- Sole of an outrigger leg on a 2.2 t demolition machine. Each machine has four, so 400 a year.
- The leg is a box that swings down sideways. Its two 5 mm flanks have outer faces 102 mm apart. They stand on the foot from 23 mm inboard to 33 mm outboard of its middle.
- A 12 mm rubber pad covers the underside, protects finished floors, and must be replaceable. Nothing hard may touch the floor.
- Worst load: 15 kN straight down, with most of the machine on one leg.
- The leg may meet rubble or a kerb before it is fully down, so the foot can land tilted.

A foot that lands tilted needs raised edges. This one is a 6 mm S355 strip, 140 mm long, with 110 mm between its bend corners and a 62 mm wing on each side, bent up by 42°. It is laser cut with its holes and needs only two bends.

About 92 mm of the pad lies level, so it presses with 15,000 / (92 × 140) = 1.2 MPa. Even without the wings' stiffness, that bends a 6 mm plate between the flanks to roughly 180 MPa, half its yield.

That holds only for a level foot. On a kerb that tilts it by 15°, the 15 kN bear on the inboard bend, some 27 mm beyond the ends of the flanks: 15,000 × 27 / (140 × 6² / 6) = 480 MPa, well over the yield of 355 MPa, so a plain strip would bend. A 6 mm rib in line with each flank therefore props it, 40 mm high at the flank and running over the inboard bend to 25 mm up the wing, short of the screws' nuts. The two ribs alone bring the stress down to 15,000 × 27 / (2 × 6 × 40² / 6) = 127 MPa, and the 5 mm flanks behind them see 127 × 6 / 5 = 152 MPa. The ribs are cut from the same sheet and welded to the strip first. Their ends slant with the flanks' edges and stand about 1 mm off them, for a butt weld through the full thickness.

Four 11 mm holes take M10 screws for the pad. They sit in the wings, 45 mm up from the bend, so the screw heads under the pad stay more than 20 mm above a level floor. The same part fits all four legs, with its ribs inboard.

The part in build123d (millimetres):

```python
"""Foot."""

import math
from collections import namedtuple
from build123d import *

FOOT_FLAT, FOOT_HALF, FOOT_T, PAD_T, FOOT_RISE, FOOT_WING, FOOT_BEND = (668, 778), 70, 6, 12, 42, 62, 18
CLEAR = {3: 3.4, 4: 4.5, 5: 5.5, 6: 6.6, 8: 9, 10: 11, 12: 13.5, 16: 17.5, 20: 22}
Round = namedtuple("Round", "x y r")  # an outline runs round this circle; r < 0 where it is hollow


def turn(point, degrees):
    c, s = math.cos(math.radians(degrees)), math.sin(math.radians(degrees))
    return (point[0] * c - point[1] * s, point[0] * s + point[1] * c)


def reach(origin, point, degrees=0):
    """Where a point of a link lies, if the link stands at origin and is turned by degrees."""
    return tuple(a + b for a, b in zip(origin, turn(point, degrees)))


def heading(a, b):
    return math.degrees(math.atan2(b[1] - a[1], b[0] - a[0]))


def outline(corners, inside=()):
    """A face through corners, anticlockwise: (x, y), (x, y, fillet) or Round(x, y, r); inside: its openings."""
    radii = [c.r if isinstance(c, Round) else 0 for c in corners]
    ways = [
        heading(a, b) - math.degrees(math.asin((rb - ra) / math.dist(a[:2], b[:2])))
        for a, b, ra, rb in zip(corners, corners[1:] + corners[:1], radii, radii[1:] + radii[:1])
    ]
    bends = []
    for corner, r, before, after in zip(corners, radii, ways[-1:] + ways, ways):
        centre, sweep = corner[:2], (after - before + 180) % 360 - 180
        if r:
            sweep = (after - before) % 360 - (360 if r < 0 else 0)
        elif len(corner) > 2:
            r = math.copysign(corner[2], sweep)
            centre = reach(centre, (-r * math.tan(math.radians(sweep / 2)), r), before)
        bends.append([reach(centre, (0, -r), before + sweep * k / 2) for k in range(3)])
    edges = []
    for bend, following in zip(bends, bends[1:] + bends[:1]):
        if math.dist(bend[0], bend[2]) > 1e-6:
            edges.append(Edge.make_three_point_arc(*bend))
        if math.dist(bend[2], following[0]) > 1e-6:
            edges.append(Edge.make_line(bend[2], following[0]))
    face = Face(Wire(edges), [f.outer_wire() for f in inside])
    return face if face.normal_at().Z > 0 else -face


def strip(points, t, r):
    """Section of bent sheet: points along one face, the metal to their left, r the inside radius of each bend."""
    ways = [heading(a, b) for a, b in zip(points, points[1:])]
    near, far = [], []
    for point, before, after in zip(points, ways[:1] + ways, ways + ways[-1:]):
        sweep = (after - before + 180) % 360 - 180
        outer, inner = (r + t, r) if sweep > 0 else (r, r + t) if sweep < 0 else (0, 0)
        near.append((*point, outer))
        far.append((*reach(point, (0, t / math.cos(math.radians(sweep / 2))), before + sweep / 2), inner))
    return outline(near + far[::-1])


def rod(start, end, d):
    way = Vector(end) - Vector(start)
    return Solid.make_cylinder(d / 2, way.length, Plane(start, z_dir=way))


FOOT_BOLT = (FOOT_WING - 17, 48)
RIB_MIDDLE, RIB_HEIGHT, RIB_WING = 50, 40, 25  # in line with the leg's flanks; the height there; the reach up the wing
RIB_END = (-23.5, -33)  # root and top, about 1 mm off the flank's slanting edge for the weld


def foot_line(drop):
    """The foot's underside, or the line that lies drop below it."""
    corner = ((FOOT_FLAT[1] - FOOT_FLAT[0]) / 2, PAD_T)
    half = [reach(corner, (drop * math.tan(math.radians(FOOT_RISE / 2)), -drop)), reach(corner, (FOOT_WING, -drop), FOOT_RISE)]
    return [(-x, y) for x, y in half[::-1]] + half


def foot_bolts():
    """Frames on the underside of the foot's wings, z pointing into the steel."""
    wing = Pos(*foot_line(0)[2]) * Rot(0, 0, FOOT_RISE) * Pos(FOOT_BOLT[0], 0, 0)
    return [Rot(0, a, 0) * wing * Pos(0, 0, w * FOOT_BOLT[1]) * Rot(-90, 0, 0) for a in (0, 180) for w in (1, -1)]


def foot_rib():
    """A rib over the inboard bend, at -x; it is drawn from the middle of the strip's thickness."""
    root, bend = FOOT_T / 2, (-(FOOT_FLAT[1] - FOOT_FLAT[0]) / 2, PAD_T)
    nose = [reach(bend, (-RIB_WING, up), -FOOT_RISE) for up in (FOOT_T + 5, root)]
    return outline([(RIB_END[0], PAD_T + root), (RIB_END[1], PAD_T + FOOT_T + RIB_HEIGHT), *nose, foot_line(-root)[1]])


with BuildPart() as p:
    extrude(strip(foot_line(0), FOOT_T, FOOT_BEND), FOOT_HALF, both=True)
    extrude([Pos(0, 0, w * RIB_MIDDLE) * foot_rib() for w in (1, -1)], FOOT_T / 2, both=True)
    add([at * rod((0, 0, -1), (0, 0, FOOT_T + 1), CLEAR[10]) for at in foot_bolts()], mode=Mode.SUBTRACT)

result = p.part
```
